Inside the hollow rod of an electric cylinder, the free end of a 12 mm ball screw would whip at speed. This part keeps it centred. It sits on a 6 mm steel journal between the screw's shoulder and a circlip whose near face stands 12.2 mm from that shoulder.

Around it the rod's steel bore, 14 mm across, slides past at up to 250 mm/s, while the journal turns at up to 3,000 rpm. The rod is closed in front, so air must pass the part in both directions. The rod is pushed over it at assembly. Grease may be present, but nobody can renew it here. 1,000 a year.

Two surfaces rub, the journal at π x 6 x 50 = 0.94 m/s and the rod at 0.25 m/s, with no sure supply of grease. Acetal runs on steel under such light load without it. At this volume turning from rod needs no mould.

The outside is 13.8 mm, which leaves 0.1 mm all round in the bore; the hole is 6.1 mm on the 6 mm journal. The length of 12 mm leaves 0.2 mm of end play, so the part can stand still while the screw turns.

The moving rod displaces 154 mm² x 250 mm/s = 38,500 mm³/s. Three flutes, cut with a 3 mm tool on the rim, open about 10 mm², so the air passes at some 4 m/s. They leave 2.3 mm of wall over the journal. Chamfers of 1 mm lead the rod on.

CAD program (FreeCAD, mm):

```python
"""Tip support."""

import FreeCAD as App
import Part
from FreeCAD import Vector

EDGE = 0.4  # edge break
ROD_BORE = 14
TIP_D = 6
SUPPORT_D = ROD_BORE - 0.2
SUPPORT_BORE = TIP_D + 0.1
SUPPORT_L = 12
SUPPORT_CHAMFER, FLUTE_D, FLUTES = 1, 3, 3

# half the section, with its chamfers
r_in, r_out = SUPPORT_BORE / 2, SUPPORT_D / 2
section = Part.makePolygon([
    Vector(r_in + EDGE, 0, 0),
    Vector(r_out - SUPPORT_CHAMFER, 0, 0),
    Vector(r_out, 0, SUPPORT_CHAMFER),
    Vector(r_out, 0, SUPPORT_L - SUPPORT_CHAMFER),
    Vector(r_out - SUPPORT_CHAMFER, 0, SUPPORT_L),
    Vector(r_in + EDGE, 0, SUPPORT_L),
    Vector(r_in, 0, SUPPORT_L - EDGE),
    Vector(r_in, 0, EDGE),
    Vector(r_in + EDGE, 0, 0),
])
support = Part.Face(section).revolve(Vector(0, 0, 0), Vector(0, 0, 1), 360)

# air passes here as the rod moves
flute = Part.makeCylinder(FLUTE_D / 2, SUPPORT_L + 2, Vector(SUPPORT_D / 2, 0, -1))
for i in range(FLUTES):
    support = support.cut(flute.rotated(Vector(0, 0, 0), Vector(0, 0, 1), i * 360 / FLUTES))

result = support
Part.show(result)
```
